On the shaft of a satellite's antenna drive, a toothed disc is clamped against the inner ring of a ball bearing. A part is needed to hold them apart.

From the bearing's end face:
- The shaft, 35.01 mm in diameter, ends at 3.3 mm.
- The disc's face must sit at 3.5 mm, where its teeth meet a pickup. It must not touch the shaft's end, or the clamping force would bypass the bearing.
- The inner ring is 35 mm in bore and 39 mm outside. The bearing's cage and outer ring, just beyond, turn relative to it.
- An oil ring of 47.5 mm bore surrounds the place.

A nut clamps the stack with 8 kN. The space is sealed, lightly oiled and can't be serviced. Two a year.

All 8 kN passes through this ring, so its faces need area, but it may touch only the bearing's inner ring. I make it 38.6 mm outside, 0.4 mm under that ring, and 35.04 mm in bore for an easy fit on the shaft.

After 0.3 mm chamfers, each face keeps 136 mm². The pressure is 8,000 / 136 = 59 MPa, about a quarter of the yield of stainless 303. That steel turns cleanly and won't rust in a sealed drive.

The length is 3.5 mm, which puts the disc on its pickup and leaves 0.2 mm to the shaft's end. The chamfers keep burrs out of the clamped joints. It is a plain ring turned from bar.

CAD program (FreeCAD, mm):

```python
"""Disc spacer."""

import FreeCAD as App
import Part
from FreeCAD import Vector

EDGE = 0.3
SLIP = 0.02
BEARING_IN = 17.5
BEARING_W = 7
REAR_BEARING = 50
ABUT_IN = 19
REAR_SLEEVE = REAR_BEARING + BEARING_W
DISC_Z0 = 60.5

length = DISC_Z0 - REAR_SLEEVE

ring = Part.makeCylinder(ABUT_IN + 0.3, length).cut(Part.makeCylinder(BEARING_IN + SLIP, length))
ring = ring.makeChamfer(EDGE, [e for e in ring.Edges if isinstance(e.Curve, Part.Circle)])

result = ring
Part.show(result)
```
